- Collects oil from two smaller troughs and delivers it outside a tank, over a pail.
- Datum: the front end of the top edge of a steel strap, at mid-thickness. x points away from the skimmer's disk, y back over the tank's rim, z up.
- Strap: 3 mm thick, from y = 0 to 32, its top falling 10° backward. It is the only support.
- Oil drops in at x = −17, at y = −64 and y = 27.
- The undersides of the small troughs are at z = 46 there and rise 10° toward −x. Stay below them.
- A post stands at x = −39; don't touch it.
- The rim's outer edge is at y = 33. Oil must leave at least 50 mm beyond it.
- The front end is closed by a 3 mm steel plate.
- A hand may press on either end with 100 N.
- 1,500 a year, in oily air.

Two drips 91 mm apart and one outlet call for a single straight channel across both. I bend 3 mm mild steel into a V with 51 mm sides and lay its corner on the strap, whose sloping top gives the 10° fall.

The sides reach 36 mm either way from the corner. The near lip is then 3 mm clear of the post and just over 1 mm under the front trough, and the oil lands 19 mm inside it. Sides much longer would touch one or the other.

The channel is 187 mm long, 190 with its cap. It starts 25 mm ahead of the front drip and ends at y = 97, which is 64 mm past the rim. A hand on an end hardly stresses the V itself; 3 mm suits the welds to strap and cap. The corners at the open end are rounded to 2 mm.

CAD program (FreeCAD, mm):

```python
"""Discharge trough, drawn along x from the cap's outer face, with its sides along y and z.

On the strap, x runs back and 10° down, and both sides rise at 45°.
"""

import math

import FreeCAD as App
import Part
from FreeCAD import Vector

T, BEND_R, CORNER_R = 3, 3, 2
SPOUT_L = 190
SPOUT_LEG = 51


def angle(wide, high):
    """Section of sheet bent square, with its outer corner at the origin."""
    c = BEND_R + T  # centre of the bend, in y and z
    outer = c - (BEND_R + T) * math.sqrt(0.5)
    inner = c - BEND_R * math.sqrt(0.5)
    legs = Part.makePolygon([
        Vector(0, c, 0),
        Vector(0, wide, 0),
        Vector(0, wide, T),
        Vector(0, c, T),
    ])
    inner_bend = Part.Arc(Vector(0, c, T), Vector(0, inner, inner), Vector(0, T, c))
    upright = Part.makePolygon([
        Vector(0, T, c),
        Vector(0, T, high),
        Vector(0, 0, high),
        Vector(0, 0, c),
    ])
    outer_bend = Part.Arc(Vector(0, 0, c), Vector(0, outer, outer), Vector(0, c, 0))
    edges = legs.Edges + [inner_bend.toShape()] + upright.Edges + [outer_bend.toShape()]
    return Part.Face(Part.Wire(edges))


leg = SPOUT_LEG
length = SPOUT_L

section = angle(leg, leg).translated(Vector(T, 0, 0))
channel = section.extrude(Vector(length - T, 0, 0))

corners = (Vector(length, leg, T / 2), Vector(length, T / 2, leg))
corner_edges = [
    e for e in channel.Edges
    if any(e.CenterOfMass.distanceToPoint(corner) < 0.001 for corner in corners)
]
channel = channel.makeFillet(CORNER_R, corner_edges)

result = channel
Part.show(result)
```
